We need the visible housing of a desktop vacuum gripper, 1,500 a year. It also carries the suction cup. Heights are from the robot's flange, x and y from the tool axis.

Below, it lands on an 80 mm round base at z = 1.8, over two 9.4 mm collars at (0, ±31.5). M6 cap screws with 10 mm heads go onto those from above, at z = 3.25. Four 2.2 mm thread-forming screws come up at (±14, ±26.8) to z = 6.6.

The cup's holder hangs inside, top face at z = 46.5, with M3 threads at (±14, 0) and 2.2 mm locating holes at (±10, 4). Its central 10 mm hexagon needs a socket from outside. The cup, 16 mm wide, then goes on from above and reaches down to z = 48.

A cable grommet at the −x end, centred at z = 9.5, has a straight groove 8 mm wide from x = −38.9 to −35.9.

The insides fill an oval of 72 × 47 mm from z = 7 to 36. Pump exhaust must escape. Loads: 100 N pushing the holder down, or 100 N sideways at z = 42.

A visible surface in this number justifies a polished mould, so the shell is injection-moulded ABS with walls of about 2 mm. It is an oval of 77 × 52 mm that flares into the round foot. Two pockets, 10.4 mm wide and open above, let the M6 heads and their key straight down.

The roof is 2 mm thick, at the bottom of a recess that sinks the M3 heads. Two 2 mm pegs centre the holder. The 16.8 mm hole admits a socket, but it nearly fills the recess's width, so the two ends carry the 100 N. That needs a test.

The foot screws enter 4.6 mm bosses, cored up to the wall so that they leave no sink marks. At the cable the wall turns flat, upright and 1.9 mm thick, so it drops into the grommet's groove. The notch there is open at the seam and tapers by 3 degrees for the mould's shut-off. A 5 × 0.6 mm notch lets the air out.

The part in CadQuery (millimetres):

```python
"""Shell."""

import math
import cadquery as cq

FOOT_D, SEAM_Z, WALL = 80, 1.8, 2
SKIN = [(42.2, 42.2, SEAM_Z), (39.7, 36, 5.3), (39, 30.3, 9), (38.6, 26.8, 13.5), (38.4, 26, 19), (38.2, 25.8, 27), (38, 25.6, 36),
        (37.5, 25.3, 42), (35.5, 24, 46.7), (31.5, 20.8, 49.3), (25, 15, 50.8), (17.5, 8.5, 51.6)]
ROOM = [(38.2, 38.2, 1.4), (37.7, 33.6, 4.5), (37.2, 28.8, 8), (36.7, 25, 13), (36.4, 24.1, 19), (36.2, 23.9, 27), (36, 23.7, 36),
        (35.4, 23.4, 41.4), (33.6, 22.2, 45.3), (30.3, 19.7, 47.2), (24, 14, 48.6), (17, 8, 49.4)]
RECESS_Z, RECESS_WALL, RECESS_COVE = 48.5, 1.5, 0.3
RECESS = [(17.2, 8.6, RECESS_Z), (17.6, 8.8, 49.2), (17.7, 8.9, 50.3), (18, 9.1, 51.1), (18.9, 10, 51.7)]
ROOF_Z = RECESS_Z - WALL
CUP_HOLE_D, TOP_SCREW_X = 16.8, 14
POCKET_W, POCKET_Z, POCKET_COVE, POCKET_WALL = 10.4, 3, 0.6, 1.6
BAND_BLEND, POCKET_BLEND = 0.8, 0.5  # where the flare meets the foot's band and the pockets' walls
CORD_Z = 9.5
NOTCH_W = 8
SEAT_X, SEAT_T, SEAT_W = -38.8, 1.9, 12.8  # the wall is flat and upright at the cord's notch, so that it drops into the grommet
EXHAUST_ANGLE, EXHAUST_W, EXHAUST_H = 125, 5, 0.6
ROOF_PEGS, ROOF_PEG_D, ROOF_PEG_H = [(-10, 4), (10, 4)], 2, 2  # they centre the cup holder
FOOT_SCREWS = [(x, y) for x in (-14, 14) for y in (-26.8, 26.8)]  # from below, through the base into the shell
FOOT_BOSS_D = 4.6
ISO_PCD = 63
BOLT_Y = ISO_PCD / 2
COLLAR_D = 9.4
PILOT_PLAY = 0.2
DRAFT = 1
PIN_DRAFT = 0.7
PILOT_D = 1.75
LIP_Z = 61


def slope(angle):
    return math.tan(math.radians(angle))


def polar(radius, angle):
    return radius * math.cos(math.radians(angle)), radius * math.sin(math.radians(angle))


def post(d, root, tip, draft=DRAFT):
    """A round boss or core pin of diameter d at height root, which narrows toward height tip."""
    height = abs(tip - root)
    cone = cq.Solid.makeCone(d / 2, d / 2 - height * slope(draft), height,
                             cq.Vector(0, 0, root), cq.Vector(0, 0, 1 if tip > root else -1))
    return cq.Workplane(obj=cone)


def rod(d, z0, z1, points=((0, 0),)):
    """Plain cylinders or holes between two heights."""
    return cq.Workplane("XY", origin=(0, 0, z0)).pushPoints(list(points)).circle(d / 2).extrude(z1 - z0)


def peg(d, root, tip, lead=0.5):
    """A locating peg with a lead-in at its tip."""
    neck = tip - math.copysign(lead, tip - root)
    return rod(d, min(root, neck), max(root, neck)).union(post(d, neck, tip, 40))


def oval_loft(sections):
    """A loft through ellipses, each given by its two radii and its height."""
    wires = [cq.Wire.makeEllipse(a, b, cq.Vector(0, 0, z), cq.Vector(0, 0, 1), cq.Vector(1, 0, 0)) for a, b, z in sections]
    return cq.Workplane(obj=cq.Solid.makeLoft(wires))


def oval_body(rows, count):
    """A smooth loft through elliptical sections, evenly spaced on a curve through the rows."""
    guide = cq.Edge.makeSpline([cq.Vector(*row) for row in rows])
    points = [guide.positionAt(k / (count - 1)).toTuple() for k in range(count)]
    return oval_loft([(a, min(a, b), z) for a, b, z in points])


def bolt_pockets(width, z, height):
    """The two U-shaped pockets round the foot's holes, open outward."""
    spread = 2 * height * slope(PIN_DRAFT)
    pocket = (
        cq.Workplane("XY", origin=(0, BOLT_Y + 10, z))
        .slot2D(20 + width, width, 90)
        .workplane(offset=height)
        .slot2D(20 + width + spread, width + spread, 90)
        .loft(ruled=True)
    )
    return pocket.union(pocket.rotate((0, 0, 0), (0, 0, 1), 180))


def cord_seat(x, width, height=14):
    """All that lies beyond x in front of the cord's notch."""
    spread = 2 * height * slope(PIN_DRAFT)
    return (
        cq.Workplane("XY", origin=(x - 3, 0, 1))
        .rect(6, width)
        .workplane(offset=height)
        .rect(6 + spread, width + spread)
        .loft(ruled=True)
    )


def is_pocket_rim(edge):
    box = edge.BoundingBox()
    return (box.xlen < POCKET_W + 1 and abs(edge.Center().x) < POCKET_W
            and POCKET_Z + 2 * POCKET_COVE < box.zmax < RECESS_Z)


def shell_skin():
    """The shell's outside as one solid."""
    pockets = bolt_pockets(POCKET_W, POCKET_Z, 22).faces("<Z").edges().fillet(POCKET_COVE)
    recess = oval_body(RECESS, 10).faces("<Z").edges().fillet(RECESS_COVE)
    skin = oval_body(SKIN, 36).intersect(post(FOOT_D, SEAM_Z, LIP_Z, 1))
    band_edge = max(skin.edges("%BSPLINE").vals(), key=lambda e: e.Length())
    skin = skin.newObject([band_edge]).fillet(BAND_BLEND)
    skin = skin.cut(recess).cut(pockets)
    skin = skin.edges("%BSPLINE").filter(is_pocket_rim).fillet(POCKET_BLEND)
    return skin.cut(cord_seat(SEAT_X, SEAT_W))


def shell_room():
    """The shell's hollow, with its bosses and pegs and the walls behind recess, pockets and cord left standing"""
    a, b, _ = RECESS[0]
    room = (
        oval_body(ROOM, 36)
        .cut(oval_loft([(a + spread, b + spread, z)
                        for z, spread in ((ROOF_Z, RECESS_WALL), (ROOF_Z + 4, RECESS_WALL + 0.6))]))
        .cut(bolt_pockets(POCKET_W + 2 * POCKET_WALL, 1, 24))
        .cut(cord_seat(SEAT_X + SEAT_T, SEAT_W + 2 * POCKET_WALL))
    )
    # cored up to the wall, so that they leave no sink
    boss = post(FOOT_BOSS_D, 12, 1, PIN_DRAFT).cut(post(PILOT_D + 0.1, 1, 12, PIN_DRAFT))
    for x, y in FOOT_SCREWS:
        room = room.cut(boss.translate((x, y, 0)))
    roof_peg = peg(ROOF_PEG_D, ROOF_Z, ROOF_Z - ROOF_PEG_H)
    for x, y in ROOF_PEGS:
        room = room.cut(roof_peg.translate((x, y, 0)))
    return room


def cord_notch(width, start, length):
    """The cord's U-shaped notch, open at the seam, with 3 degrees for the shut-off."""
    side, rise = polar(width / 2, 3)
    foot = side + (CORD_Z + rise - 1) * slope(3)
    return (
        cq.Workplane("YZ", origin=(start, 0, 0))
        .moveTo(-side, CORD_Z + rise)
        .lineTo(-foot, 1)
        .lineTo(foot, 1)
        .lineTo(side, CORD_Z + rise)
        .threePointArc((0, CORD_Z + width / 2), (-side, CORD_Z + rise))
        .close()
        .extrude(length)
    )


def shell_openings():
    exhaust = (
        cq.Workplane("XY")
        .box(8, EXHAUST_W, 2 * EXHAUST_H)
        .translate((FOOT_D / 2 - 1, 0, SEAM_Z))
        .rotate((0, 0, 0), (0, 0, 1), EXHAUST_ANGLE)
    )  # the pump's air leaves here
    return (
        rod(CUP_HOLE_D, ROOF_Z - 1, RECESS_Z + RECESS_COVE)
        .union(rod(3.4, ROOF_Z - 1, RECESS_Z, [(-TOP_SCREW_X, 0), (TOP_SCREW_X, 0)]))
        .union(rod(COLLAR_D + 2 * PILOT_PLAY, 1, POCKET_Z + POCKET_COVE, [(0, -BOLT_Y), (0, BOLT_Y)]))
        .union(cord_notch(NOTCH_W, -FOOT_D / 2 - 2, 8))
        .union(exhaust)
    )


def make_shell():
    return shell_skin().cut(shell_room()).cut(shell_openings())


result = make_shell()
```
